Two scrubbing rollers carry a pool robot, and each needs a core: 40,000 a year. A foam sleeve, 212 mm long with a 50 mm bore, is stretched over the middle. It needs 10 to 15% of stretch to grip.

A hub plugs into each end, and the robot's side shells keep both hubs from sliding out. The hubs' flanges stand 290 mm apart. Their spigots are 51 mm in diameter and 14 mm long, with four slots at 90°, each 2.3 mm wide and open from radius 21.5 mm outward. Torque enters at one hub, up to 3.5 N m at a jam, and the other hub must turn along. A foam float, 47 mm in diameter and 160 mm long, sits inside and must not drift. The core floods with chlorinated water. The robot's weight puts about 40 N on each roller.

The section can be the same over the whole length, so I extrude it and saw it to 290 mm. PVC stands chlorinated water and extrudes well with keys.

An outside diameter of 56 mm stretches the 50 mm sleeve by 12%. The wall is 2.2 mm, which leaves a 51.6 mm bore and 0.3 mm of play round the spigots.

Four keys, 2 mm wide and 3 mm high, run along the inside and enter the hubs' slots. At 3.5 N m each key passes about 3,500 / (4 × 24.3) = 36 N, around 1 MPa on its flank, so the joint needs no glue or screws. The same keys leave 45.6 mm between their tips and pinch the 47 mm float, which stays where it is pushed.

The model, in OpenSCAD:

```openscad
// Roller tube.

$fn = 192;

TUBE_D = 56;
TUBE_WALL = 2.2;
TUBE_END = 145;
TUBE_KEYS = 4;
TUBE_KEY_W = 2;
TUBE_KEY_H = 3;

module tube_bore() {
    difference() {
        circle(d = TUBE_D - 2 * TUBE_WALL);
        for (i = [0 : TUBE_KEYS - 1])
            rotate(i * 360 / TUBE_KEYS)
                translate([TUBE_D / 2 - TUBE_WALL, 0])
                    square([2 * TUBE_KEY_H, TUBE_KEY_W], center = true);
    }
}

module tube() {
    linear_extrude(height = 2 * TUBE_END, center = true)
        difference() {
            circle(d = TUBE_D);
            tube_bore();
        }
}

tube();
```
